A painted sheet-metal panel slides in between two painted uprights and is screwed to them from the sides. Its long flanges are springy and would scrape the paint on the way in.

This part fills the gap at each fixing place:

- Gap between flange and upright: 1 mm.
- Four M5 screws pass at each place, on a rectangle of 28 mm (front to back) by 30 mm (vertical). Two hold the panel and two hold a tray of 10 kg, which may be added later.
- It must stay on the flange while the panel slides in, and must not squeeze out or go soft under tight screws.
- The flat of the flange is 75 mm deep here.
- Six per robot, 12,000 a year.

Tight screws rule out rubber and foam, which would creep and let the joint go loose. A hard plastic sheet keeps its thickness and is still kinder to paint than metal. I take 1 mm polycarbonate with adhesive on one face, so each piece is stuck to the flange before the panel goes in.

One piece covers all four screws. That is a single thing to place instead of four washers, and it lines itself up by its holes. The outline is 44 × 50 mm, which leaves at least 5 mm of material outside each hole. The holes are 6 mm, so an M5 screw passes even if the piece is stuck on slightly askew.

The corners have a 4 mm radius, because a sharp corner would lift first as the panel slides. At 12,000 a year a steel-rule die cuts outline and holes in one stroke.

The model, in build123d:

```python
"""Pan shim."""

from build123d import *

SIDES = (-1, 1)
PAN_SHIM, SHIM_L, SHIM_W, SHIM_R, PAN_HOLE = 1, 44, 50, 4, 6  # plastic shims keep the panel's springy flanges off the uprights' paint
FIXING_PITCH = (28, 30)


def corners(pitch, at=(0, 0)):
    """Four points of a rectangle about a middle."""
    return [(at[0] + x * pitch[0] / 2, at[1] + y * pitch[1] / 2) for x in SIDES for y in SIDES]


with BuildPart() as shim:
    with BuildSketch():
        RectangleRounded(SHIM_L, SHIM_W, SHIM_R)
        with Locations(*corners(FIXING_PITCH)):
            Circle(PAN_HOLE / 2, mode=Mode.SUBTRACT)
    extrude(amount=PAN_SHIM)

result = shim.part
```
